In a spring-driven breaker, a roller between two steel plates takes the force of cam or latch. We need its pin.

Put zero at the outer face of one plate. The plates are 5 mm thick with 26 mm between them, so the second outer face lies at 36 mm. Their holes are reamed to 10 mm. The roller has two needle bearings, each 12 mm long for a 10 mm shaft, without inner rings, so the needles run on your part. The load is up to 4,300 N in the middle, held for months while the breaker is closed, and 10,000 times on and off. Outside the plate at zero only 5 mm are free, since a catch swings past there; outside the other it is 15 mm. Plates and roller are put together on the bench, before they go into the breaker, and are taken out of it for service. There the pin goes in from one side and must come out again. Every breaker has two of these: 1,200 a year.

Needles that run straight on the pin need a hard, round surface; bending needs a tough core. Case-hardening steel 16MnCr5 gives both. The pin is turned, hardened 0.6 mm deep and ground to 9.98 mm.

The needles spread the load over 24 mm, and the plates carry the pin 15.5 mm either side of the middle. Bending is 2,150 N × 9.5 mm / 98 mm³ = 210 MPa, and shear in each plate's plane 27 MPa.

A 14 mm head, 2.5 mm thick, stops the pin on one side. On the other an 8 mm groove takes a clip, 0.6 mm clear of the plate. Pulling the clip frees the pin, and the whole of it stays within 4 mm of the plates.

Only the length from 3 to 33 mm is hardened. The head and the groove stay soft, since a hard case in the groove's sharp corners could crack.

The part in build123d (millimetres):

```python
"""Roller pin."""

import math
from build123d import *

RACE = 0.02  # taken off a ground shaft in a rolling bearing
PIN_PLAY = 0.6
CLIP = {6: (12, 0.7), 8: (16, 1), 12: (23, 1.3)}  # groove: outside, thickness
CRANK_X = 13
CRANK_T = 5


def outline(*corners):
    """A face through corners (u, v), rounded where a radius follows."""
    with BuildSketch() as face:
        Polygon(*[c[:2] for c in corners], align=None)
        for radius in sorted({c[2] for c in corners if len(c) > 2}):
            spots = [c[:2] for c in corners if c[2:] == (radius,)]
            fillet([v for v in face.vertices() if any(math.dist((v.X, v.Y), s) < 1e-4 for s in spots)], radius)
    return face.sketch


def half(*corners):
    """The half section (r, z) of a round piece."""
    return Plane.XZ * outline(*corners)


def stepped(start, *steps, bore=0, edge=0.5, lead=0):
    """The half section of a shaft from z = start through steps (diameter, to z). edge chamfers both ends, or (first, last); lead the mouths of the bore."""
    rim, z = [], start
    for d, to in steps:
        rim += [(d / 2, z), (d / 2, to)]
        z = to
    (first, _), (last, _), (a, b) = rim[0], rim[-1], edge if isinstance(edge, tuple) else (edge, edge)
    rim = [(first - a, start), (first, start + a), *rim[1:-1], (last, z - b), (last - b, z)]
    return half(*dict.fromkeys([(bore / 2, start + lead), (bore / 2 + lead, start), *rim, (bore / 2 + lead, z), (bore / 2, z - lead)]))


def groove(d, size, at):
    """Steps of a shaft d for the groove of an E-clip, from z = at."""
    return (d, at), (size, at + CLIP[size][1] + 0.05)


def turned(section):
    with BuildPart() as piece:
        revolve(section, Axis.Z)
    return piece.part


grip = 2 * (CRANK_X + CRANK_T)
d = 10 - RACE

result = turned(stepped(-2.5, (14, 0), *groove(d, 8, grip + PIN_PLAY), (d, grip + 4)))
```
